A drone's camera head tilts from level to 90 degrees down. A servo turns it through a pair of gears; this is the one on the head. 150 a year.

- The servo's gear has module 0.8, 20 degree teeth and a 32 mm pitch circle. Its gaps are 0.15 mm wider than half the pitch. Its axis lies 32 mm from the tilt axis, to the rear and 65 degrees above level.
- Ratio 1:1.
- The head's trunnion is 8 mm in diameter with a flat 3.3 mm from its centre. With the head level, the flat faces forward and 20 degrees downward.
- Between the head's boss and the fixed support there are 3.4 mm along the axis.
- Two 2 mm stop pins stand 2.8 mm out of that support, 9 mm from the tilt axis: one to the rear and 47 degrees below level, the other forward and 3 degrees above it. The gear stops the head on them, just past each end of the tilt.
- The servo can stall at 0.14 N m.
- No lubrication, some dust, and little play in the picture.

The head turns only a quarter of a circle, so a full wheel would waste space. Ninety degrees uses 10 of 40 teeth; I keep 13, which leaves one and a half beyond each end. The sector's straight edges then meet the stop pins 2 degrees past each end. The sector is centred opposite the flat, so its middle tooth meets the servo's gear at half travel.

Stall puts 0.14 / 0.016 = 9 N on a tooth. With a 3 mm face that is about 9 MPa at the root, low for acetal, which also runs dry. The 3 mm width leaves 0.4 mm to the fixed support.

The bore follows the trunnion and its flat, 0.03 mm tight all round. It presses on without play and can't turn. A 12.6 mm hub leaves 2.3 mm round it, and 1.3 mm fillets join hub and sector. The sector is milled from sheet and its teeth are then hobbed, with each gap 0.05 mm narrower than half the pitch.

The wide gaps of the servo's gear give all the running play. With the same gaps here, the pair would have 0.3 mm of play and the head could rock 0.3 / 16 = 0.019 rad, or 1.1 degrees. That is too much for the picture. My narrower gaps leave 0.15 - 0.05 = 0.1 mm, or 0.4 degrees; the two axes may then lie no more than 0.1 mm too close. The frame that carries the servo and the fixed support is sintered nylon, whose holes can stray by 0.2 mm. I ask its designer to have the holes that locate these two sintered small and then drilled in one jig, true to 0.05 mm.

The model, in CadQuery:

```python
"""Head gear, centred on the tilt axis, with z pointing from the head's boss to the fixed support.
With the head level, x points to the rear and 20 degrees up."""

import math
import cadquery as cq

TRUNNION_D = 8
TRUNNION_FLAT = 3.3
GEAR_W = 3
GEAR_MODULE = 0.8
GEAR_TEETH = 40
BACKLASH = -0.05            # this gear's share; the servo's gear has 0.15, which leaves 0.1
HEAD_SECTOR = 13


def polar(r, angle):
    return r * math.cos(math.radians(angle)), r * math.sin(math.radians(angle))


def trunnion(length, play=0):
    r, flat = TRUNNION_D / 2 + play, TRUNNION_FLAT + play
    y = math.sqrt(r**2 - flat**2)
    return cq.Workplane("XY").moveTo(-flat, -y).threePointArc((r, 0), (-flat, y)).close().extrude(length)


PITCH_R = GEAR_MODULE * GEAR_TEETH / 2
TIP_R, ROOT_R = PITCH_R + GEAR_MODULE, PITCH_R - 1.25 * GEAR_MODULE


def sector_blank(teeth, hub_r):
    half = teeth * 180 / GEAR_TEETH
    hub = cq.Workplane("XY").circle(hub_r).extrude(GEAR_W)
    return (
        cq.Workplane("XY")
        .lineTo(*polar(TIP_R, -half))
        .threePointArc((TIP_R, 0), polar(TIP_R, half))
        .close()
        .extrude(GEAR_W)
        .union(hub)
        .edges("|Z").edges("<X")
        .fillet(1.3)
    )


def tooth_gap():
    """Between two involute teeth of 20 degrees, centred on x."""
    involute, base = lambda a: math.tan(a) - a, PITCH_R * math.cos(math.radians(20))
    half = lambda r: (math.pi * GEAR_MODULE / 2 + BACKLASH) / (2 * PITCH_R) - involute(math.radians(20)) + involute(math.acos(min(base / r, 1)))
    flank = [polar(r, math.degrees(half(r))) for r in (ROOT_R + k * (TIP_R + 0.2 - ROOT_R) / 4 for k in range(5))]
    other = [(x, -y) for x, y in reversed(flank)]
    return (
        cq.Workplane("XY")
        .moveTo(*flank[0])
        .spline(flank[1:], includeCurrent=True)
        .lineTo(*other[0])
        .spline(other[1:], includeCurrent=True)
        .close()
        .extrude(GEAR_W)
    )


def sector(teeth, hub_r):
    gear = sector_blank(teeth, hub_r)
    gap = tooth_gap()
    for i in range(teeth + 1):
        angle = (i - teeth / 2) * 360 / GEAR_TEETH
        gear = gear.cut(gap.rotate((0, 0, 0), (0, 0, 1), angle))
    return gear


HEAD_HUB_R = 6.3
HEAD_GEAR_FIT = -0.03

result = sector(HEAD_SECTOR, HEAD_HUB_R).cut(trunnion(GEAR_W, HEAD_GEAR_FIT))
```
